- Lines the middle joint of a prosthetic finger and keeps the moving segment central.
- Housing: a steel eye 3.6 mm thick, bored 3.00 mm through. One bush goes in from each side.
- Pin: hardened and ground, 1.97 mm.
- The moving segment has two walls 4.3 mm apart, one on each side of the eye. It swings 92° and should have about 0.05 mm of side play at each wall.
- Up to about 160 N radially on each bush in a hard grip.
- Open to soapy water, oiled by hand.
- Quantity: 600 a year.

Two jobs meet here, a bearing for the pin and a spacer for the walls, and a flange lets one small part do both.

The flange is 0.3 mm thick and 4.4 mm across. Two of them bring the 3.6 mm eye to 4.2 mm between walls 4.3 mm apart, which is the 0.05 mm a side that was asked for. The walls then rub on bronze and not on the steel eye.

The sleeve is 1.7 mm long, so two of them leave a 0.2 mm gap in the middle and both flanges can seat. It is 3.03 mm outside, for a press fit, with a lead-in at the inner end. The bore is reamed 2.025 mm, because the thin wall closes by about 0.025 mm when pressed in. That leaves 0.03 mm round the pin.

The bore is 2 mm long with its flange, so 160 N gives about 40 MPa, which phosphor bronze bears at this slow swing. It is turned complete from bar.

The part in CadQuery (millimetres):

```python
"""Centring bush. One from each side in the steel eye. Its flange centres the moving segment"""

import cadquery as cq

PIVOT = 2.0
PRESS = 0.03
CLOSURE = 0.025  # a thin bush's bore closes by this much as it is pressed in, so it is reamed that much larger
LEAD_IN = 0.2
CENTRING_BUSH, CENTRING_FLANGE, CENTRING_FLANGE_THICK, CENTRING_LONG = 3, 4.4, 0.3, 1.7
CENTRING_BORE = PIVOT + CLOSURE

seat = CENTRING_BUSH + PRESS

result = (
    cq.Workplane("XZ")
    .moveTo(CENTRING_BORE / 2, -CENTRING_FLANGE_THICK)
    .lineTo(CENTRING_FLANGE / 2, -CENTRING_FLANGE_THICK)
    .lineTo(CENTRING_FLANGE / 2, 0)
    .lineTo(seat / 2, 0)
    .lineTo(seat / 2, CENTRING_LONG - LEAD_IN)
    .lineTo((seat - LEAD_IN) / 2, CENTRING_LONG)
    .lineTo(CENTRING_BORE / 2, CENTRING_LONG)
    .close()
    .revolve(360, (0, 0, 0), (0, 1, 0))
)
```
